Between a lamp's swivel and its shade, a polished brass housing surrounds the lampholder and carries the shade. Positions are along the head's axis from the swivel's centre. A fixed cap, 43 mm across inside, ends at 37 mm and has three 2.7 mm screw holes at 32.5 mm, at the back, 50 degrees apart. The housing must come off the cap for wiring. The holder is 33 mm across and reaches to 81.5 mm; its switch key, a 6 mm stem, comes out sideways at 45.5 mm, square to the middle screw. The key unscrews from a spindle that stays on the holder and reaches 19.5 mm from the axis. The shade's neck has a spigot 42.3 mm across that is soldered in from 65 to 73 mm. Hands push the shade with up to 15 N, 232 mm out. The bulb is a 9 W LED. 2,000 a year.

The cup is turned from C360 brass tube, because it needs threads, a close spigot and crisp bands that thin sheet wouldn't give.

The back end is a spigot 42.9 mm across that slips into the cap. It is bored 40 mm, which leaves 1.45 mm of wall, about three pitches for M2.5 screws. Three of them hold the cup. With these, the key and the bulb taken out, it comes off with the shade: the 40 mm bore passes the key's spindle by 20 - 19.5 = 0.5 mm.

In front the bore opens to 42.4 mm, which takes the neck's spigot with 0.1 mm for solder and clears the holder by 4.7 mm all round. The waist is 44 mm across, so its wall is 0.8 mm. The 15 N push bends it with 15 x 195 = 2.9 N m, only about 3 N/mm². A 45 mm band and a 46.5 mm lip thicken the soldered end. The key's hole is 7.5 mm, so the stem turns without rubbing.

CAD program (FreeCAD, mm):

```python
"""Cup."""

import FreeCAD as App
import Part
from FreeCAD import Vector

SLIP = 0.1  # play of slip fits and soldered laps
EDGE = 0.5  # broken edges
CAP_T = 1
CUP_D, CUP_WAIST_D, CUP_LIP_D, CUP_BORE = 45, 44, 46.5, 42.4
CUP_Z, CUP_BAND_Z, CUP_LIP_Z, CUP_END = 37, 57, 70.5, 73
SPIGOT_Z, SPIGOT_BORE = 28.5, 40  # the cup's end inside the cap
CUP_SCREW = 2.5
CUP_SCREW_Z = 32.5
CUP_SCREW_ANGLES = (40, 90, 140)
KEY_Z = 45.5
KEY_HOLE = 7.5

r, waist, lip, bore = CUP_D / 2, CUP_WAIST_D / 2, CUP_LIP_D / 2, CUP_BORE / 2
spigot, inside = r - CAP_T - SLIP / 2, SPIGOT_BORE / 2

profile = [
    (inside, SPIGOT_Z), (spigot - EDGE, SPIGOT_Z), (spigot, SPIGOT_Z + EDGE), (spigot, CUP_Z), (waist, CUP_Z), (waist, CUP_BAND_Z),
    (r, CUP_BAND_Z), (r, CUP_LIP_Z), (lip, CUP_LIP_Z + 0.75), (lip, CUP_END - EDGE), (lip - EDGE, CUP_END), (bore, CUP_END),
    (bore, CUP_Z + 2), (inside, CUP_Z + 1),
]
wire = Part.makePolygon([Vector(x, 0, z) for x, z in profile + profile[:1]])
cup = Part.Face(wire).revolve(Vector(0, 0, 0), Vector(0, 0, 1), 360)

key_hole = Part.makeCylinder(KEY_HOLE / 2, 3, Vector(r, 0, KEY_Z), Vector(-1, 0, 0))
cup = cup.cut(key_hole)

screw_hole = Part.makeCylinder(CUP_SCREW / 2, 4, Vector(r, 0, CUP_SCREW_Z), Vector(-1, 0, 0))
for angle in CUP_SCREW_ANGLES:
    cup = cup.cut(screw_hole.rotated(Vector(0, 0, 0), Vector(0, 0, 1), angle))

result = cup
Part.show(result)
```
